The shaft joins the rotor bell and propeller of a quadcopter motor to its bearings. Heights in mm from the underside of the motor base:

- Two bearings, 4 bore, at 2.6 to 6.6 and 9.6 to 13.6. The shaft must slide out of them for service.
- An O-ring, 4 x 1, lies on the upper bearing and should preload the pair.
- Aluminium bell with a 5.5 bore from 15.3 to 18.7, never to come loose.
- Propeller hub 6.8 high with a 5.1 bore on the bell, then an M5 lock nut 5.7 high, tightened to 1.5 N m (about 1,500 N).
- Below, an M2.5 x 5 screw with a 0.5 washer holds the rotor against 16 N of lift.

It turns at up to 44,000 rpm. Mass matters. 6,000 a year.

Titanium grade 2 makes a 2.0 g shaft; steel would weigh 3.5 g. It is turned from bar in two chuckings.

- The journal is 3.99 mm, so it slides in the bearings.
- The seat is 5.53 mm, a 0.03 mm press in the bell.
- A 7 mm collar, 0.85 mm thick, stops the bell and leaves 0.85 mm for the 1 mm O-ring, which is squeezed by 0.15.
- The nut clamps propeller and bell against that collar. Shear at its root is 1,500 / (π x 5.53 x 0.85) = 102 MPa.
- The M5 thread ends at 31.5 mm, 0.3 above the nut. A 2 mm hole, 8 deep, lightens it; about 11 mm² of core remains, at 136 MPa against a yield of 275.
- The lower end is tapped M2.5, 5.5 mm deep, for the 4.5 mm that the screw reaches.

CAD program (FreeCAD, mm):

```python
"""Shaft."""

import math
import FreeCAD as App
import Part
from FreeCAD import Vector

M25_CORE = 2.05
LEAD_IN = 0.3
BEARING_BORE = 4
BEARING_W = 4
JOURNAL_PLAY = 0.01
STATOR_H = 7
STATOR_Z = 6.6
STATOR_TOP = STATOR_Z + STATOR_H
BEARING_Z = (2.6, STATOR_TOP - BEARING_W)
BELL_CEILING = 15.3
BELL_TOP = 18.7
SHAFT_SEAT_D, SHAFT_PRESS, COLLAR_D, COLLAR_T = 5.5, 0.03, 7, 0.85
SHAFT_TOP = 31.5
PROP_THREAD = 5
SHAFT_HOLLOW = (2, 8)
END_SCREW = 2.5
END_THREAD_L = 5.5
END_CORE = M25_CORE
END_DRILL_L = 7


def turned(points):
    """Revolves a closed (radius, height) profile about Z."""
    profile = Part.makePolygon([Vector(r, 0, z) for r, z in [*points, points[0]]])
    return Part.Face(profile).revolve(Vector(0, 0, 0), Vector(0, 0, 1), 360)


def shaft_profile():
    journal, seat, thread, c = (BEARING_BORE - JOURNAL_PLAY) / 2, (SHAFT_SEAT_D + SHAFT_PRESS) / 2, PROP_THREAD / 2, LEAD_IN
    collar, step = BELL_CEILING - COLLAR_T, BELL_TOP - 0.2
    return [(journal - 0.2, BEARING_Z[0]), (journal, BEARING_Z[0] + 0.2), (journal, collar), (COLLAR_D / 2, collar), (COLLAR_D / 2, BELL_CEILING),
            (seat, BELL_CEILING), (seat, step - 0.5), (thread, step), (thread, SHAFT_TOP - 2 * c), (thread - 2 * c, SHAFT_TOP)]


tip = math.tan(math.radians(31))
foot, (hollow, depth) = BEARING_Z[0], SHAFT_HOLLOW
shaft = turned([(END_SCREW / 2, foot), *shaft_profile(), (hollow / 2, SHAFT_TOP), (hollow / 2, SHAFT_TOP - depth), (0, SHAFT_TOP - depth - hollow / 2 * tip),
                (0, foot + END_DRILL_L + END_CORE / 2 * tip), (END_CORE / 2, foot + END_DRILL_L), (END_CORE / 2, foot + END_THREAD_L), (END_SCREW / 2, foot + END_THREAD_L)])

result = shaft
Part.show(result)
```
